The hub couples a moulded gear to a toy quadcopter's rotor shaft, and takes the rotor's lift. The gear has a 5 mm bore 4.8 mm long and sits on a shoulder, which is the datum. Above it a shim, 3 × 6 mm, and then a bush take 1.7 N of upward thrust. The shaft is 2.96 mm across, with a flat 1.15 mm from its axis that runs from 1.0 to 4.6 mm below the shoulder. Torque is 25 mN m, at 4,000 rpm. The end play is set to 0.3 mm by hand at assembly, whatever the other pieces' tolerances, and the joint must open again for repairs. 240,000 a year are called for.

Setting the end play by hand means that the hub must slide and then lock. I turn it from free-cutting brass in one holding, then tap it across.

The bore is 3 mm, 0.04 mm over the shaft. A collar, 6.8 mm across and 4.5 mm long, hangs below the gear and takes an M1.6 screw, 2.8 mm under the shoulder. The collar's 1.9 mm wall gives the thread about five turns. The screw bears on the shaft's flat, which is 2 mm longer than the screw is wide, so the hub can shift 1 mm either way before it is locked.

Above the shoulder the seat is 5.08 mm across and knurled. It presses into the gear's 5 mm bore and drives it without a key. It stands 5.1 mm tall, 0.3 mm more than the gear, so the lift goes from brass to shim. Its top edge is chamfered to start the gear straight.

CAD program (CadQuery, mm):

```python
"""Gear hub. Its origin is on the shoulder that carries the gear. It slides on the shaft, and its screw locks it where the end play is right."""

import cadquery as cq

GEAR_Z = 52
GEAR_PRESS = 0.08
SHAFT_D = 3
HUB_COLLAR_D = 6.8
HUB_COLLAR_H = 4.5
HUB_D = 5
HUB_H = 5.1
HUB_SCREW_Z = 49.2
PIN_D = 1.6

bore, collar, seat = SHAFT_D / 2, HUB_COLLAR_D / 2, (HUB_D + GEAR_PRESS) / 2
hub = (
    cq.Workplane("XZ")
    .polyline([
        (bore, -HUB_COLLAR_H),
        (collar, -HUB_COLLAR_H),
        (collar, 0),
        (seat, 0),
        (seat, HUB_H - 0.3),
        (seat - 0.3, HUB_H),
        (bore + 0.2, HUB_H),
        (bore, HUB_H - 0.2),
    ])
    .close()
    .revolve(360, (0, 0, 0), (0, 1, 0))
)
screw_hole = (
    cq.Workplane("XZ", origin=(0, 0, HUB_SCREW_Z - GEAR_Z))
    .circle(PIN_D / 2)
    .extrude(-HUB_COLLAR_D)
)

result = hub.cut(screw_hole)
```
